The lower arm of a fork-shaped microplate reader sends five light beams, 9 mm apart in a row, up through the wells, and carries the fork's upper half of about 0.4 kg. From the middle beam, with y rearwards and z up from the top of the slide it stands on, the slide offers M4 threads at x ±8 and 3 mm dowels at x ±18, all at y 50.5; the fork's back plate bolts on with M4 at x ±14, y 85.5, z 11.5; and a cable bracket needs M3 at y 39.5 and 49.5 on the right side, x 23, z 12, with a cable tie's M3 at y 60, z 11.5. It houses a 42 × 34 mm lamp board (screws at x ±15, y 21) and, for each beam, a lens 5 × 2 mm and a filter 6 × 2 mm, while a carrier's screw passes at z 24.4; 200 a year.

The stops, lenses and filters should share one piece, so that the beams stay parallel and on the 9 mm pitch. I mill the arm from aluminium 6061-T6, 46 × 97 × 23 mm, and anodise it. Its top, at z 23, stays 1.4 mm under the carrier's screw.

A recess 10 mm deep in the underside takes the lamp board. Above it each beam has a 2 mm hole as a stop, then a 5.1 mm bore for the lens and a 6.1 mm one for the filter. All three are bored from above on one axis. The filter bores still leave 2.9 mm of metal between neighbours.

Behind the optics the block keeps its full height. There the two M4 screws to the slide sit in 10 mm deep counterbores, below the surface and out of the carrier's way. Dowel holes, 6 mm deep from below, set the arm square to its travel. The rear face has 9 mm deep M4 threads for the back plate.

CAD program (CadQuery, mm):

```python
"""Reader arm. x and y run from the middle beam; z is counted from the bench, and the slide's top lies at z 186."""

import cadquery as cq

pitch = {2: 0.4, 2.5: 0.45, 3: 0.5, 4: 0.7, 5: 0.8, 6: 1.0}
clear = {2: 2.4, 2.5: 2.9, 3: 3.4, 4: 4.5, 5: 5.5, 6: 6.6}
tight = 0.02
dowel_d = 3
belt_out = 21
saddle_screws = (-8, 8)
saddle_dowels = (-18, 18)
well_pitch = 9
bridge_y = 243
reader_y = 171.5
fork_w = 46
fork_nose = -11.5
fork_back = 85.5
arm_z = (186, 209)
channels = [k * well_pitch for k in range(-2, 3)]  # 405, 450, 490, 550 and 630 nm
stop_d = 2
lens_d = 5
lens_depth = 6
optic_board_y = 9
optic_holes = [(-15, 12), (15, 12)]
fork_screws = (-14, 14)
hanger_screws = [(39.5, 198), (49.5, 198)]
arm_tie = (60, 197.5)


def tapped(body, face, spots, thread, depth):
    """Blind threads, with the core hole drilled three pitches deeper."""
    return (
        body.copyWorkplane(face)
        .pushPoints(spots)
        .hole(thread, depth)
        .pushPoints(spots)
        .hole(thread - pitch[thread], depth + 3 * pitch[thread])
    )


lamp_z = arm_z[1] - 13
saddle_y = bridge_y - belt_out - reader_y

# Outward-facing workplanes; on YX the local axes are (y, x), on ZX (z, x)
top = cq.Workplane("XY", origin=(0, 0, arm_z[1]))
bottom = cq.Workplane("YX", origin=(0, 0, arm_z[0]))
lamp_seat = cq.Workplane("YX", origin=(0, 0, lamp_z))
back = cq.Workplane("ZX", origin=(0, fork_back, 0))
side = cq.Workplane("YZ", origin=(fork_w / 2, 0, 0))


def make_reader_arm():
    arm = cq.Workplane("XY", origin=(0, fork_nose, arm_z[0])).box(
        fork_w, fork_back - fork_nose, arm_z[1] - arm_z[0], centered=(True, False, False)
    )

    # room for the lamp board
    lamp_room = cq.Workplane("XY", origin=(0, fork_nose + 2.5, arm_z[0])).box(
        fork_w + 10, 34 - (fork_nose + 2.5), lamp_z - arm_z[0], centered=(True, False, False)
    )
    arm = arm.cut(lamp_room)

    beams = [(x, 0) for x in channels]
    arm = (
        arm.copyWorkplane(top)
        .pushPoints(beams)
        .cboreHole(stop_d, lens_d + 0.1, lens_depth, arm_z[1] - lamp_z)
        .pushPoints(beams)
        .hole(6.1, 2.5)
    )
    optic_screws = [(y + optic_board_y, x) for x, y in optic_holes]
    arm = tapped(arm, lamp_seat, optic_screws, 3, 7)

    arm = (
        arm.copyWorkplane(top)
        .pushPoints([(x, saddle_y) for x in saddle_screws])
        .cboreHole(clear[4], 8, 10)
    )
    arm = (
        arm.copyWorkplane(bottom)
        .pushPoints([(saddle_y, x) for x in saddle_dowels])
        .hole(dowel_d + tight, 6)
    )

    arm = tapped(arm, back, [(sum(arm_z) / 2, x) for x in fork_screws], 4, 9)
    arm = tapped(arm, side, [arm_tie], 3, 5)
    arm = tapped(arm, side, hanger_screws, 3, 6)
    return arm


result = make_reader_arm()
```
